- 400 needed a year, for a dry indoor robot arm.
- It is the second cheek of the upper arm: it supports the far ends of two joints and houses the cables. Datum: J2 axis and the arm's middle plane; sizes are (forward, up).
- Joints: J2 at (0, 0), J3 at (43.1, 307). At each, a hollow journal piece passes through with a 53.6 mm neck. Its 74 mm flange rests 48 mm from the middle plane, with six M4 screws on a 65 mm circle.
- Main arm casting: flat face 40 mm from the middle plane. M5 threads at (42, 85), (42, 236), (-44, 228), (-42, 172); 5 mm dowels at (38, 127), (-43, 200).
- A flat cover closes the outside at 78 mm, with ten M3 screws.
- Motor leads come through from the inside near (2, 167).
- Stretched out, the elbow stops on a 15 mm urethane pad on this part's rear edge, at (-1.9, 269) and 58 mm from the middle plane. A 12 mm bumper sits on the front edge, 204 up and 69 mm from the middle plane. Both have M4 studs.
- Inside: cable saddles on M4 at (29.5, 89), (14, 214); earth screws M4 at (-27, 108), (-20, 206); a hose union at (5, 131) on two M3 screws 12 mm apart. 4 mm gauge pins pass at (6, 42.6), (19.9, 270.9).
- The elbow sweeps over the J3 end at radius 48.5 on the cover side, narrowing to 47.8 at the joint face. Leaned right back, the arm's inner rear edge passes the base between 94 and 146 up.
- Load: up to 4.6 kN radially at J2.

Cables need a tray and the journals need a stiff floor, so the part is an open tray with its floor toward the joint face. Everything draws straight out of the sand, and I cast it in A356 without cores, parted on that face. Milling it from solid would turn most of a 408 mm long block into chips.

Floor and walls are 5 mm. Under the journal flanges, screws and cable saddles the floor rises to 8 mm, and those pads are milled to one level, 48 mm from the middle plane.

The journal holes are 54 mm for a 53.6 mm neck. That play lets each journal centre itself in its bearing before its screws are tightened, so the two cheeks needn't be bored together. The dowel holes are a sliding fit, so the part pushes on by hand.

The J3 head has a radius of 46 mm, at least 1.8 mm inside the elbow's sweep. A 64 × 50 mm window passes the motor leads, and the inner rear edge is cut back 15 mm for the base. The floor steps outward there, and 4 mm of it is left.

CAD program (CadQuery, mm):

```python
"""Side support."""

import math
import cadquery as cq

UPPER_ARM_LENGTH = 310
CRANK = 8  # the elbow lies this far ahead of the upper arm's straight part
RANGE = {"J1": (-240, 240), "J2": (-120, 120), "J3": (0, 160), "J4": (-200, 200), "J5": (-120, 120), "J6": (-360, 360)}
OVERRUN = 1.2  # from the end of a range to its stop
ORIGIN = {"J2": 0, "J3": 0, "J5": 90}  # a gauge pin passes both links here, and at J4 = 0; J1 and J6 have notches for a gauge at 0
WALL = 5  # cast walls
BLEND = 3  # fillets on castings
STOCK = 2  # machining stock on castings
DRAFT = 1.1
LEAD = 0.5  # lead-in chamfers
SLIP = 0.02  # added to a dowel's diameter for a hole that slides on it
DOWEL = 5
ORIGIN_PIN = 4
PITCH = {2.5: 0.45, 3: 0.5, 4: 0.7, 5: 0.8, 6: 1, 8: 1, 10: 1}  # M8 and M10 are fine threads
CLEAR = {2.5: 2.9, 3: 3.4, 4: 4.5, 5: 5.5, 6: 6.6, 8: 9}


def polar(radius, angle, about=(0, 0)):
    return about[0] + radius * math.cos(math.radians(angle)), about[1] + radius * math.sin(math.radians(angle))


def turned(spot, tilt):
    """A spot (x, z) after a turn about y."""
    return polar(math.hypot(*spot), math.degrees(math.atan2(spot[1], spot[0])) - tilt)


def ring(count, diameter, about=(0, 0), first=None):
    """A bolt circle; it straddles the first axis unless its first angle is given."""
    first = 180 / count if first is None else first
    return [polar(diameter / 2, first + 360 * k / count, about) for k in range(count)]


def grid(us, vs, about=(0, 0)):
    return [(about[0] + u, about[1] + v) for u in us for v in vs]


def box(u0, u1, v0, v1, r):
    return [(u0 + r, v0 + r, r), (u1 - r, v0 + r, r), (u1 - r, v1 - r, r), (u0 + r, v1 - r, r)]


def moved(spots, by):
    return [(u + by[0], v + by[1]) for u, v in spots]


def shifted(outline, by):
    return [(u + by[0], v + by[1], r) for u, v, r in outline]


J2_ORIGIN = (0, 43)
CHEEK_IN, CHEEK_OUT, CHEEK_HALF, CHEEK_HEAD = 40, 78, 55, 46
ELBOW_AT = polar(UPPER_ARM_LENGTH, 90 - CRANK)
THROAT = (47, 216)  # the front edge leans back to here, and clears the rolled forearm on the J3 bumper
LEAN = (CHEEK_HALF - THROAT[0]) / THROAT[1]
CHEEK_FRONT = [(0, 0, CHEEK_HALF), (THROAT[0] + 30, THROAT[1], -30), (*ELBOW_AT, CHEEK_HEAD)]
STRETCH_TILT = CRANK + RANGE["J3"][0] - OVERRUN - 90
STRETCH_AT, STRETCH_SEAT, STRETCH_LEVER, STRETCH_Y = turned(ELBOW_AT, -STRETCH_TILT), 40.2, 43, -58


def stretch_facet(lever, r):
    return *turned((STRETCH_AT[0] - lever, STRETCH_AT[1] + STRETCH_SEAT + 0.4 - r), STRETCH_TILT), r


SUPPORT = [*CHEEK_FRONT, stretch_facet(26, -8), stretch_facet(60, -12), (12 - CHEEK_HALF, 226, 12)]  # its back clears the elbow's overhang
WEB_SCREWS = [(42, 85), (42, 236), (-44, 228), (-42, 172)]
WEB_DOWELS = [(38, 127), (-43, 200)]
TOWER_RELIEF, RELIEF_LEVEL = box(-70, -46.5, 94, 146, 8.5), 55  # on the rear stop, the cheeks' inner edges clear tower and shoulder foot
COVER_ROWS = (34, 96, 158, 220)
COVER_SCREWS = [*grid([-49], COVER_ROWS), *((round(49 - LEAN * z, 1), z) for z in COVER_ROWS), (0, -51), polar(41.5, 55, ELBOW_AT)]
TRUNNION_LEVEL = -48
TRUNNION_PILOT = 54
TRUNNION_FLANGE = 74
TRUNNION_CIRCLE = 65
SADDLES, WIRE_WINDOW, HOSE_BLOCK, ARM_EARTHS = [(29.5, 89), (14, 214)], (2, 167), (5, 131), [(-27, 108), (-20, 206)]
BLOCK_SWING = 20
CHEEK_BUMPER = (-69, 204)
BLOCK_SCREWS = grid([0], (-6, 6))
J3_ORIGIN = (-39, 18)


def across(level):
    """The workplane at a level along y; it looks out of the cover side."""
    return cq.Workplane("XZ", origin=(0, level, 0))


def tangents(outline, inset=0):
    """Each circle of an outline as (centre, radius, where the outline meets it, where it leaves it)."""
    circles = [(u, v, r - inset) for u, v, r in outline]
    normals = []
    for (u0, v0, r0), (u1, v1, r1) in zip(circles, circles[1:] + circles[:1]):
        normals.append(math.degrees(math.atan2(v1 - v0, u1 - u0) - math.acos((r0 - r1) / math.hypot(u1 - u0, v1 - v0))))
    return [((u, v), r, normals[k - 1], normals[k]) for k, (u, v, r) in enumerate(circles)]


def contour(work, outline, inset=0):
    """Draws an outline on a workplane."""
    if len(outline) == 1:
        u, v, r = outline[0]
        return work.moveTo(u, v).circle(r - inset)
    arcs = []
    for centre, r, start, end in tangents(outline, inset):
        turn = (end - start) % 360 if r > 0 else -((start - end) % 360)
        arcs.append([polar(r, start + turn * part, centre) for part in (0, 0.5, 1)])
    work = work.moveTo(*arcs[0][0])
    for arc, following in zip(arcs, arcs[1:] + arcs[:1]):
        work = work.threePointArc(arc[1], arc[2]).lineTo(*following[0])
    return work.close()


def prism(start, end, outline, draft=DRAFT, inset=0):
    """An outline drawn along y; it narrows by the draft."""
    first = contour(across(start), outline, inset)
    if not draft:
        return first.extrude(start - end)
    narrowed = inset + abs(end - start) * math.tan(math.radians(draft))
    return contour(first.copyWorkplane(across(end)), outline, narrowed).loft(ruled=True)


def boss(floor, top, outline, draft):
    """A boss with the patch of floor that it blends into."""
    patch = prism(floor, floor - math.copysign(1, top - floor), outline, draft=0, inset=-2 * BLEND)
    body = patch.union(prism(floor, top, outline, draft))
    foot = body.faces("|Y").faces(">Y[1]").val().innerWires()[0]
    return body.newObject(foot.Edges()).fillet(BLEND - 0.5)


def cheek(outline, pads):
    """A tray that opens outward, with bosses for its cover and pads (outline, level) on its floor."""
    floor, rim = -(CHEEK_IN + WALL), -(CHEEK_OUT + STOCK)
    room = prism(rim, floor, outline, draft=1.5, inset=WALL).faces(">Y").edges().fillet(BLEND)
    for k, spot in enumerate(COVER_SCREWS):
        room = room.cut(boss(floor, rim, [(*spot, 5 if k < 8 else 4)], DRAFT))
    for pad, level in pads:
        room = room.cut(boss(floor, level - STOCK, pad, 3))
    return prism(STOCK - CHEEK_IN, rim, outline).cut(room)


LOWER_PAD, UPPER_PAD = box(-70, 70, -70, 50, 4), shifted(box(-110, 70, -42, 70, 4), ELBOW_AT)


def side_support_casting():
    pads = [LOWER_PAD, UPPER_PAD, shifted(box(-9, 9, -11, 10, 4), HOSE_BLOCK), *([(*spot, 8)] for spot in WEB_SCREWS + SADDLES), *([(*spot, 5)] for spot in ARM_EARTHS)]
    return cheek(SUPPORT, [(pad, TRUNNION_LEVEL) for pad in pads] + [(box(-70, -41, 86, 150, 4), -RELIEF_LEVEL - STOCK)])


def holes(level, spots, d, depth):
    """Plain holes and seats that enter from the cover side at a level."""
    return across(level).pushPoints(spots).circle(d / 2).extrude(-depth)


def stepped_holes(level, spots, section):
    """Holes with a half section (radius, z) that enter from the cover side at a level."""
    tool = cq.Workplane("XZ").polyline(section).close().revolve().val()
    return across(level).pushPoints(spots).eachpoint(lambda place: tool.moved(place), True)


TRUNNIONS = [(0, 0), ELBOW_AT]
TRUNNION_SCREWS = [spot for at in TRUNNIONS for spot in ring(6, TRUNNION_CIRCLE, at, 0)]
SUPPORT_FLOOR = -TRUNNION_LEVEL - CHEEK_IN
ARM_ORIGINS = [turned(J2_ORIGIN, CRANK - ORIGIN["J2"]), *moved([turned(J3_ORIGIN, CRANK + ORIGIN["J3"] - 90)], ELBOW_AT)]
UNION_SCREWS = moved([turned(spot, -BLOCK_SWING) for spot in BLOCK_SCREWS], HOSE_BLOCK)

FACING = 2 * STOCK + 3  # height cleared above a milled face
SEAT_DEPTH = CHEEK_OUT + TRUNNION_LEVEL
THROUGH = SUPPORT_FLOOR + STOCK

# half section of the ways for the trunnions
pilot = TRUNNION_PILOT / 2
way_section = [(0, 0), (pilot + LEAD, 0), (pilot, -LEAD), (pilot, -THROUGH), (0, -THROUGH)]

# half section of the M3 cover screws' blind holes, with the thread's run-out
core, run_out = 1.5 - PITCH[3] / 2, 3 * PITCH[3]
cover_section = [(0, 0), (1.5, 0), (1.5, -7), (core, -7), (core, -7 - run_out), (0, -7 - run_out - 0.6 * core)]

support = side_support_casting()

# cover face
support = support.cut(across(-CHEEK_OUT).circle(500).extrude(FACING))

# seats for trunnions, screws, saddles, earths and the hose union
support = (
    support
    .cut(holes(-CHEEK_OUT, TRUNNIONS, TRUNNION_FLANGE + 1, SEAT_DEPTH))
    .cut(holes(-CHEEK_OUT, WEB_SCREWS, 10, SEAT_DEPTH))
    .cut(holes(TRUNNION_LEVEL - STOCK, SADDLES + ARM_EARTHS, 19, STOCK))
    .cut(holes(TRUNNION_LEVEL - STOCK, [HOSE_BLOCK], 30, STOCK))
)

# saddle and earth screws, screws of the hose union, origin pins
support = (
    support
    .cut(holes(TRUNNION_LEVEL, SADDLES + ARM_EARTHS, 4, THROUGH))
    .cut(holes(TRUNNION_LEVEL, UNION_SCREWS, 3, THROUGH))
    .cut(holes(TRUNNION_LEVEL - STOCK, ARM_ORIGINS, ORIGIN_PIN, THROUGH))
)

# window for the motors' wires
support = support.cut(prism(3 - CHEEK_IN, -6 - CHEEK_IN, shifted(box(-32, 32, -25, 25, 8.5), WIRE_WINDOW), draft=0))

# ways for the trunnions and their screws
support = (
    support
    .cut(stepped_holes(TRUNNION_LEVEL, TRUNNIONS, way_section))
    .cut(holes(TRUNNION_LEVEL, TRUNNION_SCREWS, 4, THROUGH))
)

# screws, sliding dowels, cover screws
support = (
    support
    .cut(holes(TRUNNION_LEVEL, WEB_SCREWS, CLEAR[5], THROUGH))
    .cut(holes(TRUNNION_LEVEL, WEB_DOWELS, DOWEL + SLIP, THROUGH))
    .cut(stepped_holes(-CHEEK_OUT, COVER_SCREWS, cover_section))
)

# joint face, and relief for the tower
support = (
    support
    .cut(across(-CHEEK_IN).circle(500).extrude(-FACING))
    .cut(prism(-RELIEF_LEVEL, -CHEEK_IN, TOWER_RELIEF, draft=0))
)

# bumper; J3 itself stops on another bumper, on the main arm casting
support = support.cut(
    cq.Workplane("YZ", origin=(THROAT[0], 0, 0)).moveTo(*CHEEK_BUMPER).circle(2).extrude(-7)
)

# J3 stop pad
support = support.cut(
    cq.Workplane("XY", origin=(0, 0, STRETCH_AT[1] + STRETCH_SEAT))
    .moveTo(STRETCH_AT[0] - STRETCH_LEVER, STRETCH_Y)
    .circle(2)
    .extrude(-7)
    .rotate((0, 0, 0), (0, 1, 0), STRETCH_TILT)
)

result = support
```
